Please design the front half of the shell round a delivery robot's base. It hides wheels and electronics, and it passes a bump on to a safety edge behind it.

Heights are from the floor, y from the robot's centre. It meets the rear shell at y = 12 behind centre, where that is 520 wide at its hem (34 high), 515 at 122 and 505 at 210. Its top is held in a 3 mm gap between a plate at 207 and a cover at 210. In front the cover hangs down in a tongue, 134 wide at 183 high and 212 wide at 210.

The safety edge runs at 82 high, 6 mm inside a 520 x 510 outline with corners of 140, and should be touched within 2 mm. On each side, at y = 0 and 42 high, there is one M3 screw into a bracket.

It gets kicked, mopped and splashed. A technician must pull it off forward with the robot standing. We need 1,000 a year.

The shell must be thin enough to give when bumped, yet half a metre wide. An injection mould of that size is hard to justify at 1,000 a year, so I form it from ABS sheet and trim it on a router. The wall is 3 mm.

The sides lean in from the hem to the top, 7.5 mm in all, which matches the rear shell and lets the sheet come off its form. Plan corners are 140. At the height of the safety edge the inside stands about 2 mm off it, so a light knock closes the gap.

A flange about 24 mm wide turns inward at the top, with a 5 mm outer radius. It slides into the gap between plate and cover, so the top needs no screws. The two M3 screws low in the sides, countersunk flush, are its only fasteners. The cut-out in front follows the cover's tongue with a 0.5 mm gap.

The part in build123d (millimetres):

```python
"""Front skirt."""

import math
from functools import cache
from build123d import *

SIDES = (1, -1)  # left, right
CLEAR = {3: 3.4, 4: 4.5, 5: 5.5, 6: 6.6, 8: 9, 10: 11}  # ISO 273 clearance holes
SUNK = {3: 6.8, 4: 9.1, 5: 11.3}  # countersinks for ISO 10642 heads
BASE_W, BASE_L, BASE_R = 520, 510, 140
SHELL_T = 3
SKIRT_Z, SKIRT_TOP, SKIRT_EDGE_R = 34, 210, 5
SKIRT_ROWS = ((SKIRT_Z, 0), (122, 2.5), (SKIRT_TOP, 7.5))  # height, inset; no tuck at the hem
SKIRT_OPENING = 32  # inset of the top flange's edge
SKIRT_SEAM, SKIRT_GAP = 12, 0.3  # the skirt parts at a hairline just behind the screw in each side's hem
TONGUE_Z, TONGUE_TOP_W, TONGUE_LOW_W, TONGUE_GAP = 183, 212, 134, 0.5
HEM_Z = 42
UP = (0, 0, 1)
FRONT = (0, -1, 0)


def at(origin, way=UP, x=None):
    """A place whose z points along way."""
    return Location(Plane(origin, x_dir=x, z_dir=way))


def rounded(width, length, radius, z=0):
    with BuildSketch(Plane.XY.offset(z)) as outline:
        RectangleRounded(width, length, radius)
    return outline.sketch


def footprint(inset, z=0):
    return rounded(BASE_W - 2 * inset, BASE_L - 2 * inset, BASE_R - inset, z)


def surface(body, start, way):
    """Where a ray first meets a body, as a place whose z is the outward normal there."""
    point, normal = min(body.find_intersection_points(Axis(start, way)), key=lambda hit: (hit[0] - Vector(start)).length)
    return at(point, normal if normal.dot(Vector(way)) < 0 else -normal, Vector(way).cross(Vector(UP)))


@cache
def skirt_body(wall=0):
    rows = [footprint(inset + wall, z) for z, inset in SKIRT_ROWS]
    with BuildPart() as body:
        loft(rows)
        if wall:
            split(bisect_by=Plane.XY.offset(SKIRT_TOP - wall), keep=Keep.BOTTOM)
        fillet(body.edges().group_by(Axis.Z)[-1], SKIRT_EDGE_R - wall)
    return body.part


def tongue_corners(gap=0):
    """Half the outline of the cover's tongue in x and z: its low corner, then a point of its flank above the skirt."""
    run = (TONGUE_TOP_W - TONGUE_LOW_W) / 2 / (SKIRT_TOP - TONGUE_Z)
    half = TONGUE_LOW_W / 2 + gap * (math.hypot(1, run) - run)
    return (half, TONGUE_Z - gap), (half + run * (SKIRT_TOP + 1 - TONGUE_Z + gap), SKIRT_TOP + 1)


def tongue(gap=0):
    (x0, z0), (x1, z1) = tongue_corners(gap)
    with BuildSketch(Plane.XZ) as outline:
        Polygon((-x0, z0), (x0, z0), (x1, z1), (-x1, z1), align=None)
    return outline.sketch


def skirt_half(side):
    """The front (-1) or the rear (1) of the shell. Its flange slides in between the support plate and the cover."""
    outside, room = skirt_body(), skirt_body(SHELL_T)
    with BuildPart() as half:
        add(outside)
        add(room, mode=Mode.SUBTRACT)
        extrude(footprint(SKIRT_OPENING, SKIRT_TOP), amount=-2 * SHELL_T, mode=Mode.SUBTRACT)
        split(bisect_by=Plane((0, SKIRT_SEAM + side * SKIRT_GAP / 2, 0), z_dir=(0, side, 0)))
    return half.part


@cache
def on_hem(side):
    return surface(skirt_body(), (side * BASE_W, 0, HEM_Z), (-side, 0, 0))


half, seats = skirt_half(-1), [on_hem(s) for s in SIDES]
with BuildPart() as skirt:
    add(half)
    extrude(tongue(TONGUE_GAP), amount=BASE_L, dir=FRONT, mode=Mode.SUBTRACT)
    with Locations(*seats):
        CounterSinkHole(CLEAR[3] / 2, SUNK[3] / 2, 2 * SHELL_T, 90)

result = skirt.part
```
